- Role: carries the front edges of two steel standing decks and joins their front legs.
- Datum: the middle of the decks' front edge, at their underside.
- The legs are steel, 101.6 mm across, with axes 468.6 mm to each side and 52.1 mm behind the edge. Their tops are level with the datum.
- Four bearers, 31.75 mm square, run back from it at 134 and 380 mm to each side, tops level with the datum.
- The part must not stand out in front of the decks, where shins pass.
- Load: 1,900 N, shared by two feet that may stand as near as 100 mm to the middle.
- Sweat and daily wiping.
- 120 a year.

With the feet close to the middle, each end carries 950 N about 330 mm away: 313 N m. Square tube of 31.75 x 2.5 mm has about 2,400 mm³, so the stress is 130 MPa. S235 gives a factor of 1.8 even without the decks' help. The size also matches the bearers, which butt flat on the rear face.

The front face lies flush with the decks' edge. That puts the tube's axis 36 mm ahead of the legs' axes, so the saddles are off centre. The rear wall stops against the leg's flank, while the front wall runs on a little way in front of the leg. The tube ends 18 mm short of each leg's axis and is 901 mm long.

It is sawn, then coped at a radius of 50.8 mm. Two 4 mm vents go in the front face, because decks and bearers cover the top and parts of the back.

The part in CadQuery (millimetres):

```python
"""Tie. The origin is the middle of the tube's axis, 15.875 mm behind and 15.875 mm below the datum; y points to the rear, z up."""

from math import cos, radians, sin
import cadquery as cq

WALL, CORNER = 2.5, 5  # wall and corner radius of the tubes
POST_D = 101.6
VENT_D = 4  # lets the air out of the larger closed tubes during welding
FRONT_Y = 89
FRONT_V = 4.5
POST_EAR = 18  # a tube that is coped on a post ends this far from the post's axis
FRONT_LEG_AT = 470
FRONT_WAY = cq.Vector(cos(radians(FRONT_V)), -sin(radians(FRONT_V)), 0)
FRONT_LEG = cq.Vector(0, FRONT_Y, 0) + FRONT_WAY * FRONT_LEG_AT
TIE_W, TIE_VENT_X = 31.75, 344
TIE_OFFSET = FRONT_LEG.y - TIE_W / 2


def box_tube(w, h, start, end, wall=WALL, corner=CORNER):
    length = end - start
    tube = cq.Workplane("YZ", origin=(start, 0, 0)).rect(w, h).extrude(length).edges("|X").fillet(corner)
    bore = (
        cq.Workplane("YZ", origin=(start, 0, 0))
        .rect(w - 2 * wall, h - 2 * wall)
        .extrude(length)
        .edges("|X")
        .fillet(corner - wall)
    )
    return tube.cut(bore)


# the saddles in which the posts lie
copes = (
    cq.Workplane("XY")
    .pushPoints([(-FRONT_LEG.x, TIE_OFFSET), (FRONT_LEG.x, TIE_OFFSET)])
    .circle(POST_D / 2)
    .extrude(POST_D, both=True)
)

vents = (
    cq.Workplane("XZ")
    .pushPoints([(-TIE_VENT_X, 0), (TIE_VENT_X, 0)])
    .circle(VENT_D / 2)
    .extrude(POST_D)
)

tie = box_tube(TIE_W, TIE_W, POST_EAR - FRONT_LEG.x, FRONT_LEG.x - POST_EAR).cut(copes).cut(vents)

result = tie
```
